- Shaft end on the driven side of a welded flail rotor that turns at 2,880 rpm.
- Datum: the outer face of the rotor's end disc. The disc is 20 mm thick with a 40.3 mm bore.
- Bearing inner ring: 35 mm bore, from 35 to 58 mm out.
- Pulley hub: 30 mm bore, 42 mm long, starting against the bearing ring. It has an 8 x 7 x 25 key, and an M10 end screw with a washer pulls it inward.
- Peak torque 58 N m; belt pull about 1.55 kN, acting 89 mm out.
- The bearing at the rotor's other end is 829 mm away, and both must run true to each other.
- Grass and dust. 150 a year.

The stub is welded into the disc, so I choose S355, which welds readily. It is turned with a 40 mm spigot that passes 6 mm beyond the disc, giving room for a weld inside. A 45 mm collar stands on the disc's outer face.

Welding pulls the rotor, so both seats are finished by grinding between centres afterwards: 35.01 mm for the bearing and 29.98 mm for the pulley. Grooves 2.5 mm wide and 0.3 mm deep let the wheel run out at the shoulders. A square mouth on the M10 hole would give the grinder's centre only an edge to run on, so that mouth has a 60° countersink 13 mm wide. It takes 2.6 mm of the 22 mm of thread and leaves 19.4 mm.

The bearing seat stops 0.5 mm short of the ring, and the shaft 1 mm short of the hub. The end screw therefore clamps pulley and ring against the collar. At the pulley seat's groove, 1.55 kN × 31.5 mm = 49 N m on 2,490 mm³ gives 20 MPa.

The model, in CadQuery:

```python
"""Driven stub."""

import math
import cadquery as cq

PITCH = {3: 0.5, 4: 0.7, 5: 0.8, 6: 1, 8: 1.25, 10: 1.5, 12: 1.75, 16: 2}
B2207 = (35, 72, 23)
FIT = 0.01  # on a radius: a housing that turns is so much tighter on its bearing, a turning shaft half as much, and a shaft that slides in is so much thinner
KEY_W = 8
KEY_H = 7
KEY_SEAT = 4
SEAT_W = KEY_W - 2 * FIT  # P9
PULLEY_KEY = 25
PULLEY_W, PULLEY_BOSS, PULLEY_RECESS = 48, 7, 13
TRUNNION_OUT = 426
DISC_S = 368
DISC_T = 20
RELIEF = (2.5, 0.3)


def half_section(*corners):
    """The half section of a round piece through corners (r, z), to revolve about z."""
    return cq.Workplane("XZ").polyline(corners).close()


def blind_hole(d, depth):
    """A tapped hole, with the core drill's cone three pitches below the thread."""
    core, foot = (d - PITCH[d]) / 2, -depth - 3 * PITCH[d]
    section = half_section((0, 0), (d / 2, 0), (d / 2, -depth), (core, -depth), (core, foot), (0, foot - 0.6 * core))
    return section.revolve(360, (0, 0), (0, 1))


def key_seat(d, middle, length):
    """A keyseat on the +x side of a shaft."""
    plane = cq.Plane(origin=(d / 2 - KEY_SEAT, 0, middle), xDir=(0, 0, 1), normal=(1, 0, 0))
    return cq.Workplane(plane).slot2D(length, SEAT_W).extrude(KEY_H)


PULLEY_HUB, KEY_MIDDLE = PULLEY_BOSS + PULLEY_W - PULLEY_RECESS, 4 + PULLEY_KEY / 2
STUB_SEAT = (30, TRUNNION_OUT - DISC_S + KEY_MIDDLE, PULLEY_KEY)
BEARING_S = TRUNNION_OUT - B2207[2]
STUB_SHOULDERS = (BEARING_S - DISC_S, TRUNNION_OUT - DISC_S - 0.5)
STUB_SEATS = (B2207[0] + FIT, 30 - 2 * FIT)  # ground diameters, the bearing's and the pulley's
DRIVEN_CENTRE = 13  # width of the 60° countersink at the mouth of the M10 hole, on which the rotor is ground

(seat, step), (wide, deep) = STUB_SHOULDERS, RELIEF
end = step + PULLEY_HUB - 0.5
bearing, pulley_ = (d / 2 for d in STUB_SEATS)
ground = lambda r, start, stop: [(r - deep, start), (r - deep, start + wide), (r, start + wide), (r, stop - 1), (r - 1, stop)]
nose = [*ground(pulley_, step, end), (DRIVEN_CENTRE / 2, end), (0, end - DRIVEN_CENTRE / 2 / math.tan(math.radians(30)))]

stub = (
    half_section((0, -DISC_T - 6), (19, -DISC_T - 6), (20, -DISC_T - 5), (20, 0), (22.5, 0), (22.5, seat - 0.5), (22, seat), *ground(bearing, seat, step), *nose)
    .revolve(360, (0, 0), (0, 1))
    .cut(blind_hole(10, 22).translate((0, 0, end)))
    .cut(key_seat(*STUB_SEAT))
)

result = stub
```
